Slat for the rear air grille of an armoured engine bay. The cooler's air leaves through it.

1. Eleven slats per machine, 44 a year.
2. They stand between two upright cheeks, 1,060 mm apart and 80 mm deep front to back, at 80 mm spacing. Each slopes 45°, its lower edge outside. Nothing may project from the cheeks.
3. The ten gaps between slats must leave at least 0.4 m² for air.
4. Looking in level from behind, no more than 5 mm of open slit may show between slats.
5. A man's foot, 1 kN pushing level at mid-length, must not bend one.
6. Rain, mud and warm air; hands touch the edges when cleaning.

Depth and sight line pull against each other: a wider slat hides more but soon sticks out of the cheeks. At 45°, a strip 100 mm wide and 10 mm thick takes (100 + 10) × 0.707 = 77.8 mm both ways. It stays inside the 80 mm cheeks and leaves a slit of 2.2 mm, which the broken edges widen to 2.8 mm, within the 5 mm allowed.

Between slats, 56.6 − 10 = 46.6 mm stays clear. Ten gaps of 1,060 mm give 0.49 m².

The foot's push has 707 N square to the slat: 707 × 1,060/4 = 187 N·m on 1,667 mm³, or 112 MPa. A 6 mm strip would see 312 MPa, too near the yield of S355.

So it is a plain rectangle of 10 mm S355, 100 × 1,060 mm, cut by laser and welded at both ends. There is no fold: the slope does the hiding. All edges are broken by 0.4 mm for the hands that clean it.

The part in CadQuery (millimetres):

```python
"""Louvre."""

import cadquery as cq

ARMOUR = 10
EDGE_BREAK = 0.4  # cut edges that a hand meets are dressed so far with a grinder before painting
GRILLE_HALF = 540
SLAT_WIDTH = 100

result = (
    cq.Workplane("XY")
    .box(SLAT_WIDTH, 2 * (GRILLE_HALF - ARMOUR), ARMOUR, centered=(True, True, False))
    .faces("<Z or >Z")
    .edges()
    .chamfer(EDGE_BREAK)
)
```
